Turn a piston's vertical stroke into the radial stroke of three jaws, both ways, in one part.

Heights are from the floor on which the jaws slide, with the piston down. It rises 12.8 mm and the jaws move out 10.

- Jaws at 0, 120 and 240°, each with a T-slot at 38° to the axis: 16.4 wide and 4 deep behind lips 3.4 thick, with an 8.4 throat. The slot's floor passes radius 24.5 at height 0.4 and leans inward going up.
- Ceiling over the part: 23 above the floor, at the top of the stroke.
- Rod bearing: 20 mm bore through the floor, 11.7 long, with an O-ring.
- Piston: its seat for the rod's end is at −26. An M8 bolt reaches 12.5 mm into the rod, and a 2.5 mm pin on radius 7.2, in line with the jaw at 0°, sets the angle.
- Force: 3,468 N up, 3,252 N down. Greased sliding.
- 500 a year.

Rod and arms are one piece of 16MnCr5, so no joint lies between the piston's seat and the hooks. It is turned, the arms are milled, and each hook is cut on an angle plate. Then it is case-hardened, the rod ground to 19.92 mm, and the whole nickel-plated.

The arms are 16 mm wide and 8 mm thick, with 12 mm blends between them. At the top of the stroke 1.8 mm stays free under the ceiling. Opening puts 1,156 N on each hook, about 11.4 mm outside the rod. Even if only the 8 mm neck carried that moment, it would see 155 MPa.

The ears are 3.8 mm thick, which leaves 0.1 mm of play on each sloping face, and a 4 mm groove behind them takes the jaw's lips. Closing bends the ears at about 75 MPa. Their lower edges are chamfered as lead-ins, and the tips are blunt. The M8 thread is 17 mm deep.

The model, in CadQuery:

```python
"""Wedge D, rod down, with a jaw along +x. z = 0 is the arms' underside, 0.4 above the floor on which the jaws slide when the piston is down."""

import math
import cadquery as cq

PITCH = {2: 0.4, 2.5: 0.45, 3: 0.5, 4: 0.7, 5: 0.8, 6: 1, 8: 1.25}  # ISO 261 coarse
CORE = {2: 1.6, 2.5: 2.05, 3: 2.5, 4: 3.3, 5: 4.2, 6: 5, 8: 6.8}  # tap drills
DRILL_POINT = 140  # carbide drills on mill and lathe
REAM_STOCK, REAM_RUNOUT = 0.2, 0.6
LEAD, BREAK = 0.5, 0.3  # lead-in chamfers, broken edges
RAMP = 0.9  # the length of a 30 degree lead-in for an O-ring
ROD_PLAY = 0.08
PRESS = 0.02  # a dowel's press hole is reamed this much under
JAWS = (0, 120, 240)
WEDGE_PIN = (2.5, 6)
WEDGE_PIN_IN = 4
WEDGE_PIN_HOLE = ("ream", WEDGE_PIN[0] - PRESS, WEDGE_PIN_IN)  # kind, diameter, depth


class Piston80:
    rod, bolt = 20, 8
    height = 8
    socket = 1.5  # for the rod's end
    pin_r = 7.2


SLOPE = 38  # of the hooks to the axis
HOOK_PLAY = 0.1


class LargeHook:
    plate, reach, tip_r = 8, 24.5, 23.5  # the slot leaves the jaw's top 2 mm short of the window when open
    arm, neck, slot, blend = 16, 8, 4, 12
    thread = 17


class D:
    piston, hook = Piston80, LargeHook
    floor = 17.5
    wedge_z = 50.4


def pilot_drill(kind, d, depth):
    """Diameter and full-diameter depth of the drill that goes first."""
    if kind == "tap":
        return CORE[d], depth + 3 * PITCH[d]
    return round(d - REAM_STOCK, 1), depth + REAM_RUNOUT


def point_of(d, angle=DRILL_POINT):
    return d / 2 / math.tan(math.radians(angle / 2))


def cutter(kind, d, depth):
    """The room that a hole takes, from just below z = 0 upward."""
    r, (drill_d, drill_depth) = d / 2, pilot_drill(kind, d, depth)
    points = [
        (0, -BREAK),
        (r + BREAK, -BREAK),
        (r + BREAK, 0),
        (r, BREAK),
        (r, depth),
        (drill_d / 2, depth),
        (drill_d / 2, drill_depth),
        (0, drill_depth + point_of(drill_d)),
    ]
    return cq.Workplane("XZ").polyline(points).close().revolve(360, (0, 0), (0, 1))


def sloped(x, z, near, far, width):
    """A slab that lies near to far behind the sloping plane through (x, z), and is width across."""
    return (
        cq.Workplane("XY", origin=(0, 0, -far))
        .box(80, width, far - near, centered=(True, True, False))
        .rotate((0, 0, 0), (0, 1, 0), 90 - SLOPE)
        .translate((x, 0, z))
    )


def rod_length(g):
    return g.wedge_z - (g.floor + g.piston.height - g.piston.socket)


def wedge_rod(g):
    r, z = (g.piston.rod - ROD_PLAY) / 2, -rod_length(g)
    points = [(0, z), (r - LEAD, z), (r, z + RAMP), (r, 0), (0, 0)]
    return cq.Workplane("XZ").polyline(points).close().revolve(360, (0, 0), (0, 1))


def wedge_arms(hook):
    """Three bars along the jaws, blended where they meet and turned at their tips."""
    bar = cq.Workplane("XY").box(hook.reach + 1, hook.arm, hook.plate, centered=(False, True, False))
    arms = bar
    for a in JAWS[1:]:
        arms = arms.union(bar.rotate((0, 0, 0), (0, 0, 1), a))
    arms = (
        arms.edges("|Z")
        .filter(lambda e: math.hypot(e.Center().x, e.Center().y) < hook.arm)
        .fillet(hook.blend)
    )
    return arms.intersect(cq.Workplane("XY").circle(hook.tip_r).extrude(hook.plate))


def ear_root(hook):
    """The middle of the groove behind a hook's ears, on the wedge's underside."""
    return hook.reach - 1.5 * hook.slot / math.cos(math.radians(SLOPE))


def wedge_thread(g):
    return "tap", g.piston.bolt, g.hook.thread


g = D

hook, end = g.hook, -rod_length(g)
near = hook.slot - HOOK_PLAY
part = wedge_rod(g).union(wedge_arms(hook))

face = sloped(hook.reach, 0, -hook.plate, HOOK_PLAY, 2 * hook.arm)  # the face that opens
slot = sloped(hook.reach, 0, near, near + hook.slot, hook.arm)
lead_in = (
    cq.Workplane("XY")
    .box(hook.reach, LEAD * math.sqrt(2), LEAD * math.sqrt(2), centered=(False, True, True))
    .rotate((0, 0, 0), (1, 0, 0), 45)
)
for a in JAWS:
    part = part.cut(face.rotate((0, 0, 0), (0, 0, 1), a))
    for side in (-1, 1):
        # the grooves behind the hook, which take the jaw's lips
        groove = slot.translate((0, side * (hook.neck + hook.arm) / 2, 0))
        part = part.cut(groove.rotate((0, 0, 0), (0, 0, 1), a))
        # lead-ins under the ears
        ramp = lead_in.translate((ear_root(hook), side * hook.arm / 2, 0))
        part = part.cut(ramp.rotate((0, 0, 0), (0, 0, 1), a))

part = part.cut(cutter(*wedge_thread(g)).translate((0, 0, end)))
part = part.cut(cutter(*WEDGE_PIN_HOLE).translate((g.piston.pin_r, 0, end)))

result = part
```
